The shaft of a 1.5 kW servo motor carries everything that turns, at up to 4,500 rpm. Datum: the mounting face, z rearward.

- Pinion: bore tapered 1:10, 22 mm at z = -5, 41.5 deep; key 4 × 4 × 12 centred at z = -24; M4 screw from the front. Its teeth put 2,190 N across at z = -98.5 in a stop at 18 N m.
- Seal lip: 28 mm, at z = -1.5.
- Bearings: 30 bore, z = 5 to 21, fixed both ways; 20 bore, z = 121 to 135.
- Two magnet rings: bore 36 H8, outside 43, 35 long each, from z = 34.5. They are brittle and must not be stretched by a hot core.
- Brake hub: bore 15, z = 140.5 to 152.5, key 5 × 5 × 10, circlip 15 × 1 behind it.
- Dust seal lip: 14 mm, between z = 161 and 169.
- Encoder: bore 9, 12.5 deep, from z = 179.1, M4 screw.

Yearly need: 3,000.

Bending at the taper's root decides the steel: 2,190 N × 93.5 mm on a 22 mm section (1,045 mm³) gives 196 MPa. I take 42CrMo4 bar bought quenched and tempered to 1,000 MPa. The 28 mm seal track runs at 6.6 m/s, where a lip wants 55 HRC, and this bar has about 31. So the turned and milled shaft is nitrided 0.4 mm deep to 600 HV, with its threads masked, and both seal tracks are then plunge-ground. A 1.6 mm fillet leads from the taper to the shoulder.

The diameters fall from the magnets toward both ends, so each part slides on from its own side. The front bearing sits between a 36 mm shoulder and a circlip groove. Steps stop the rear bearing and the brake hub.

The rotor's core is part of the shaft. A 39 mm collar stops the first ring. Ground lands of 35.94 mm centre the rings with 0.06 mm of play for the hot core. Between the lands the core lies 0.2 mm below the rings' bore, for adhesive.

Taper, bearing seats and lands are ground between centres, since all must run true together. A plain M4 hole opens with a square edge, on which no centre seats truly. So each mouth has a 60° countersink, 6 mm wide. It takes 1.7 mm of the 12 mm thread and leaves 10.3 mm.

The model, in build123d:

```python
"""Rotor shaft. The rotor's core is part of it. Both keyways face +x."""

import math
from build123d import *

CAST_DRAFT = 1
PITCH = {3: 0.5, 4: 0.7}
BREAK = 0.5  # lead-in of seats and spigots
SEAL_BORE = 28
FRONT_BEARING, FRONT_BEARING_AT = (30, 62, 16), 5  # 6206
FRAME_AT, FRAME_L = 17, 102
STACK_AT = 34.5
SHEET_T = 0.5
SHEETS = 140
STACK_L = SHEETS * SHEET_T
STACK_END = STACK_AT + STACK_L
MAGNET_BORE = 36
LAND_L, LAND_PLAY, GLUE_LINE = 3, 0.06, 0.2  # lands centre the rings, with play for the hot core; the adhesive lies between them
NOSE_D, NOSE_TAPER, NOSE_L, NOSE_R, PINION_AT = 22, 1 / 10, 45, 1.6, -5  # shaft end 22, taper 1:10 of ISO/R 775
NOSE_KEY, NOSE_KEY_AT, NOSE_KEY_FLOOR = (4, 12), -24, 7.2  # DIN 6885: width and length; it lies parallel to the axis
HUB_KEY, HUB_KEY_DEPTH = (5, 10), 3  # DIN 6885
KEY_GRIP = 0.03
FRONT_CLIP, HUB_CLIP = (28.6, 38, 1.5), (14.3, 21, 1)  # DIN 471: groove, outside, thickness
COLLAR_D, COLLAR_L, REAR_SHOULDER_D, TAIL_D = 39, 3, 26, 14
STUB_D, STUB_L, END_THREAD = 9, 12, 12
CENTRE_D = 6  # 60 degree countersinks in both ends, for grinding between centres
REAR_AT = FRAME_AT + FRAME_L
REAR_BEARING = (20, 47, 14)
REAR_BEARING_AT = REAR_AT + 2
BRAKE_SEAT = 20
PLATE_T = 3.8
BRAKE_GAP = 0.15
DISC_T = 2.85
SPACER_L = DISC_T + PLATE_T + BRAKE_GAP
BODY_L = 19
HUB_BORE, HUB_L = 15, 12  # the brake hub's bore and length
PLATE_AT = REAR_AT + BRAKE_SEAT
DISC_AT = PLATE_AT + PLATE_T
BODY_AT = DISC_AT + SPACER_L
HUB_AT = PLATE_AT + 1.5
SHIELD_T = 1
STANDOFF_L = 8
LEAF_T = 0.3
LEAF_AT = BODY_AT + BODY_L + SHIELD_T + STANDOFF_L
ENCODER_AT = LEAF_AT + LEAF_T
STUB_AT = ENCODER_AT + 1.2


def lean(length, degrees=CAST_DRAFT):
    return length * math.tan(math.radians(degrees))


def broken(points):
    """Corners (diameter, z) of a turned outline; a third number is that corner's chamfer."""
    out = []
    for k, (d, z, *size) in enumerate(points):
        for other in (points[k - 1], points[(k + 1) % len(points)]) if size else ():
            share = size[0] / math.hypot((other[0] - d) / 2, other[1] - z)
            out.append((d + (other[0] - d) * share, z + (other[1] - z) * share))
        out += [] if size else [(d, z)]
    return out


def half_section(points):
    with BuildSketch(Plane.XZ) as section:
        Polygon(*[(d / 2, z) for d, z in broken(points)], align=None)
    return section.sketch


def tapped(d, depth):
    """A blind tapped hole, going down from z = 0."""
    core, drilled = d - PITCH[d], depth + 1.6 * PITCH[d]
    with BuildPart() as hole:
        revolve(half_section([(0, 0), (d, 0), (d, -depth), (core, -depth), (core, -drilled), (0, -drilled - lean(core / 2, 20))]), Axis.Z)
    return hole.part


FRONT_BEARING_END = FRONT_BEARING_AT + FRONT_BEARING[2]
SHAFT_END = STUB_AT + STUB_L
HUB_END = HUB_AT + HUB_L
CORE_FIT, HUB_FIT, STUB_FIT = MAGNET_BORE - LAND_PLAY, HUB_BORE - 0.01, STUB_D - 0.01
FRONT_SEAT, REAR_SEAT = (bearing[0] + 0.011 for bearing in (FRONT_BEARING, REAR_BEARING))  # the top of k5
NOSE_TIP_D, SHOULDER_AT = NOSE_D - NOSE_TAPER * (NOSE_L + PINION_AT), PINION_AT + NOSE_R
SHAFT_FRONT = [(0, -NOSE_L), (NOSE_TIP_D, -NOSE_L, 1), (NOSE_D, PINION_AT), (NOSE_D + 2 * NOSE_R, SHOULDER_AT), (SEAL_BORE, SHOULDER_AT, BREAK), (SEAL_BORE, 1),
               (FRONT_SEAT, 1, 0.4), (FRONT_SEAT, FRONT_BEARING_END), (MAGNET_BORE, FRONT_BEARING_END, BREAK), (MAGNET_BORE, STACK_AT - COLLAR_L),
               (COLLAR_D, STACK_AT - COLLAR_L), (COLLAR_D, STACK_AT)]
SHAFT_REAR = [(0, SHAFT_END), (STUB_FIT, SHAFT_END, BREAK), (STUB_FIT, STUB_AT), (TAIL_D, STUB_AT, BREAK), (TAIL_D, HUB_END + 4), (HUB_FIT, HUB_END + 3), (HUB_FIT, HUB_AT),
              (REAR_SEAT, HUB_AT, BREAK), (REAR_SEAT, REAR_BEARING_AT), (REAR_SHOULDER_D, REAR_BEARING_AT, BREAK), (REAR_SHOULDER_D, STACK_END + 1),
              (CORE_FIT, STACK_END + 1, 1), (CORE_FIT, STACK_AT), (COLLAR_D, STACK_AT)]
CLIP_GROOVES = [(FRONT_CLIP[0], FRONT_BEARING_AT - FRONT_CLIP[2] - 0.1, FRONT_BEARING_AT), (HUB_CLIP[0], HUB_END, HUB_END + HUB_CLIP[2] + 0.1)]
GLUE_BEDS = [(MAGNET_BORE - 2 * GLUE_LINE, start + LAND_L, start + STACK_L / 2 - LAND_L) for start in (STACK_AT, STACK_AT + STACK_L / 2)]
HUB_KEY_AT, HUB_KEY_FLOOR = HUB_AT + HUB_L / 2, HUB_BORE / 2 - HUB_KEY_DEPTH
KEY_SEATS = [(NOSE_KEY, NOSE_KEY_AT, NOSE_KEY_FLOOR), (HUB_KEY, HUB_KEY_AT, HUB_KEY_FLOOR)]

with BuildPart() as shaft:
    revolve(half_section(SHAFT_FRONT + SHAFT_REAR[-2::-1]), Axis.Z)
    with Locations((0, 0, PINION_AT)):  # the fillet between taper and shoulder
        Torus(NOSE_D / 2 + NOSE_R, NOSE_R, mode=Mode.SUBTRACT)
    for d, start, end in CLIP_GROOVES + GLUE_BEDS:
        revolve(half_section([(d, start), (d + 4, start), (d + 4, end), (d, end)]), Axis.Z, mode=Mode.SUBTRACT)
    for (wide, length), middle, floor in KEY_SEATS:
        with BuildSketch(Plane.YZ.offset(floor)), Locations((0, middle)):
            SlotOverall(length, wide - KEY_GRIP, rotation=90)
        extrude(amount=wide, mode=Mode.SUBTRACT)
    with Locations(Plane.XY.offset(SHAFT_END), Plane.XY.offset(-NOSE_L).reverse()):
        add(tapped(4, END_THREAD), mode=Mode.SUBTRACT)
        Cone(0, CENTRE_D / 2, lean(CENTRE_D / 2, 60), align=(Align.CENTER, Align.CENTER, Align.MAX), mode=Mode.SUBTRACT)

result = shaft.part
```
